Five times a year we need the backbone plate under the stern of a towed sea vehicle of 185 kg. It carries the lower tailplane and takes a tail-first landing on deck: 3.6 kN upward, 932 mm behind the wing axis. Measure from that axis and from deck level. The plate is welded to a cross wall at 300 mm and passes through a second one at 599 to 605, where the slot reaches up to 196. A keel's top lies at 142 as far back as 380; behind it the belly panels leave a gap for the plate. An impeller of 280 mm diameter turns behind 796, its axis 302 high. A 50 mm wide flange, 9.5 thick with its underside at 100, is welded below; three M8 screws come up through it at 685, 770 and 855, and their tips may stand past it. They hold the tailplane, which with its strap reaches down to 76 and ends at 912. Sheets of 3 mm will close both faces from 340 to 908.

The landing load bends the plate up about the second cross wall, so it is over 80 mm deep there and gets shallower near the stern. By 778 mm its top has dropped to 152, which leaves 10 mm under the impeller. A 30 mm wide heel reaches down to 60, below the tailplane, so the deck meets steel first. Its corners have a 12 mm radius.

I use 19 mm plate of 316: it welds to the frame and needs no coating. Plasma cuts that thickness. The outline has one tight fit: its top edge meets the top of the slot at 196, so it is ground there until the plate goes up to its height. Two windows save weight and leave 12 mm rims. The rims couldn't carry the shear alone, but the side sheets close them to a box. Between the windows, from 588 to 616, the plate stays solid where it crosses the second wall.

Three 9 mm holes, 7 mm deep in the lower edge, make room for the screw tips. They are drilled in a jig after cutting.

CAD program (FreeCAD, mm):

```python
"""Lower fin, drawn lying: x runs aft from the wing axis, y up from the deck, and z = 0 is the middle of the plate's thickness.
A keelson from the first cross wall through the second; its two side sheets close it to a box. Hoisted, the vehicle lands on its heel.
That gives 95 MPa at 3 g; the box yields at 3.4 kN sideways on the heel, or 2.8 kN on a tip of the tailplane."""

import FreeCAD as App
import Part
from FreeCAD import Vector

T2 = 1.9
T10 = 9.53
T19 = 19.05
CLEAR = {3: 3.4, 4: 4.5, 5: 5.5, 6: 6.6, 8: 9, 10: 11}
BELLY = 140
BACK = 570
REAR = 605
PANEL_GAP = 1
WING_Z, LEVER = 402, 100
UNIT_Y, UNIT_Z = 300, WING_Z - LEVER  # rear face of the first cross wall, height of the impeller's axis
CLEAT_W = 25.4
PROP_R = 140
FIN_LEAD = 644
LOWER_PLANE_Z = 100
PROP_ROOM = PROP_R + 10
FIN_HEEL = 778
LOWER_FIN_TOP, LOWER_FIN_KNEE, LOWER_FIN_TOE, SKEG_AT = 196, 720, 28, 384
HEEL_AT, HEEL_W, HEEL_LOW, HEEL_R = 917, 30, 60, 12
KEELSON_T = T19
KEELSON_RIM = 12
KEELSON_WINDOWS = ((400, 588), (616, 895))
TIP_HOLE = 7
PLANE_BOLT_YS = (685, 770, 855)


def drilled(d, depth, place, way):
    """A drill's cut from place along way, with its point beyond the depth."""
    hole = Part.makeCylinder(d / 2, depth, place, way)
    point = Part.makeCone(d / 2, 0, 0.3 * d, place + way * depth, way)
    return hole.fuse(point)


KEELSON_LOW, KEELSON_THROAT = LOWER_PLANE_Z + T10, UNIT_Z - PROP_ROOM


def upright(shape):
    """The edges that run through the plate's thickness."""
    return [e for e in shape.Edges if e.BoundBox.ZLength > KEELSON_T / 2]


def keelson(inset=0, start=UNIT_Y, end=HEEL_AT + HEEL_W):
    """The lower fin without its heel, or what lies so far inside its outline between two stations."""
    floor = BELLY + T2 + PANEL_GAP
    points = [(UNIT_Y, floor), (SKEG_AT, floor), (FIN_LEAD, KEELSON_LOW), (HEEL_AT + HEEL_W, KEELSON_LOW), (HEEL_AT + HEEL_W, KEELSON_THROAT), (FIN_HEEL, KEELSON_THROAT),
              (LOWER_FIN_KNEE, LOWER_FIN_TOP), (REAR - CLEAT_W, LOWER_FIN_TOP), (UNIT_Y, floor + LOWER_FIN_TOE)]
    outline = Part.Face(Part.makePolygon([Vector(x, y, -KEELSON_T / 2) for x, y in points + points[:1]]))
    if not inset:
        return outline.extrude(Vector(0, 0, KEELSON_T))
    inner = outline.makeOffset2D(-inset, join=2).extrude(Vector(0, 0, KEELSON_T))
    window = inner.common(Part.makeBox(end - start, BACK, KEELSON_T, Vector(start, 0, -KEELSON_T / 2)))
    corners = [e for e in upright(window) if min(e.CenterOfMass.x - start, end - e.CenterOfMass.x) < 0.01]
    return window.makeFillet(5, corners)


def lower_fin():
    end = HEEL_AT + HEEL_W
    heel = Part.makeBox(HEEL_W, KEELSON_THROAT - HEEL_LOW, KEELSON_T, Vector(HEEL_AT, HEEL_LOW, -KEELSON_T / 2))
    fin = keelson().fuse(heel).removeSplitter()
    corners = ((HEEL_AT, KEELSON_LOW), (HEEL_AT, HEEL_LOW), (end, HEEL_LOW), (end, KEELSON_THROAT), (FIN_HEEL, KEELSON_THROAT))
    fin = fin.makeFillet(HEEL_R, [e for e in upright(fin)
                                  if any((e.CenterOfMass - Vector(x, y, 0)).Length < 0.01 for x, y in corners)])
    return fin.cut([keelson(KEELSON_RIM, *ends) for ends in KEELSON_WINDOWS])


plate = lower_fin()
plate = plate.cut([drilled(CLEAR[8], TIP_HOLE, Vector(y, KEELSON_LOW, 0), Vector(0, 1, 0)) for y in PLANE_BOLT_YS])

result = plate
Part.show(result)
```
